A free-running front wheel of a toy truck needs something to turn on. Distances run outward from the inner face of the plastic steering knuckle that carries it.

- Knuckle: 26.2 mm long. Its bore is 5.45 mm over the first 3 mm and 4.95 mm over the last 3 mm, and slightly wider than the latter in between. It goes in from the inner face and must neither turn nor pull through.
- Wheel: plastic boss from 26.5 to 45.5 mm, with a 5.15 mm bore. It must spin freely with the nut fully tightened.
- Outside the wheel come a 0.8 mm M4 washer and an M4 lock nut, 5 mm high, tightened to 0.5 N m.
- Load: 40 N across the axle at 35.5 mm, when the truck drops off a door sill.
- Dry indoor and pavement use. 100,000 a year.

A headed pin with a thread is a screw maker's part. At 100,000 a year, cold heading with a rolled thread wastes almost no steel. C10C forms well, and zinc plating is enough for dry use.

The 7 mm head stops against the knuckle's inner face. Next to it a neck with a straight knurl, 5.8 mm across its crests, presses into the 5.45 mm mouth, and the 5 mm shank is gripped again at the outer end, so the axle is held at two places 20 mm apart.

The knurl keeps the axle from turning. All of the nut's 0.5 N m passes through the thread and the shoulder into the axle, whose head offers no grip for a tool. With a smooth 5.5 mm neck it would turn: once the knuckle's PA6 has taken up moisture (modulus about 1000 MPa), the two fits press with about 4 MPa. At a friction of 0.25 they hold 4 MPa x 0.25 x (43 mm² x 2.75 mm + 47 mm² x 2.5 mm) = 0.24 N m, half of what is needed. So 24 ridges are rolled into the neck, over its 2.5 mm. They bite 0.175 mm into the mouth and, at 40 MPa, hold 24 x 0.175 mm x 2.5 mm x 40 MPa x 2.8 mm = 1.2 N m.

The shank ends in a shoulder at 45.8 mm, 0.3 mm beyond the wheel's boss. The washer tightens against this shoulder and not the wheel, which keeps its end play. The M4 thread runs on to 53.3 mm, past the nut.

Bending where it leaves the knuckle: 40 N x 9.3 mm / 12.3 mm³ = 30 MPa, which is low for this steel.

CAD program (build123d, mm):

```python
"""Stub axle."""

from build123d import *

RIM_HUB = 10
AXLE_D = 5
NUT_THREAD = 4
NUT_PITCH = 0.7
FRONT_X = 95
STUB_HEAD_X = 59.5
STUB_NECK = 5.5
KNURL_RIDGES, KNURL_H = 24, 0.3  # rolled into the neck: half of their height stands above it, half is sunk


def outline(*points):
    """A polygon; a third number rounds that corner."""
    if sum(a[0] * b[1] - b[0] * a[1] for a, b in zip(points, points[1:] + points[:1])) < 0:
        points = points[::-1]
    with BuildSketch() as s:
        Polygon(*[p[:2] for p in points], align=None)
        for p in points:
            if len(p) > 2:
                fillet(s.vertices().sort_by_distance((*p[:2], 0))[0], p[2])
    return s.sketch


def turned(*profile, mode=Mode.ADD):
    """A profile (r, z) revolved about z."""
    revolve(Plane.XZ * outline(*profile), Axis.Z, mode=mode)


STUB_SHOULDER = FRONT_X + RIM_HUB + 0.3 - STUB_HEAD_X
STUB_END, THREAD_BLANK = STUB_SHOULDER + 7.5, NUT_THREAD - 0.65 * NUT_PITCH
STUB_HEAD = ((0, -2.2), (2.6, -2.2), (3.5, -1.4), (3.5, 0))
STUB_SHANK = (((STUB_NECK + KNURL_H) / 2, 0), ((STUB_NECK + KNURL_H) / 2, 2.5), (AXLE_D / 2, 3), (AXLE_D / 2, STUB_SHOULDER), (THREAD_BLANK / 2, STUB_SHOULDER))

with BuildPart() as p:
    turned(*STUB_HEAD, *STUB_SHANK, (THREAD_BLANK / 2, STUB_SHOULDER + NUT_PITCH), (NUT_THREAD / 2, STUB_SHOULDER + NUT_PITCH), (NUT_THREAD / 2, STUB_END), (0, STUB_END))
    # The knurl's valleys; its ridges keep the axle from turning in the knuckle
    root, reach = (STUB_NECK - KNURL_H) / 2, KNURL_H + 0.05
    valley = Solid.extrude(outline((root, 0), (root + reach, -reach), (root + reach, reach)).face(), (0, 0, 3))
    with PolarLocations(0, KNURL_RIDGES):
        add(valley, mode=Mode.SUBTRACT)

result = p.part
```
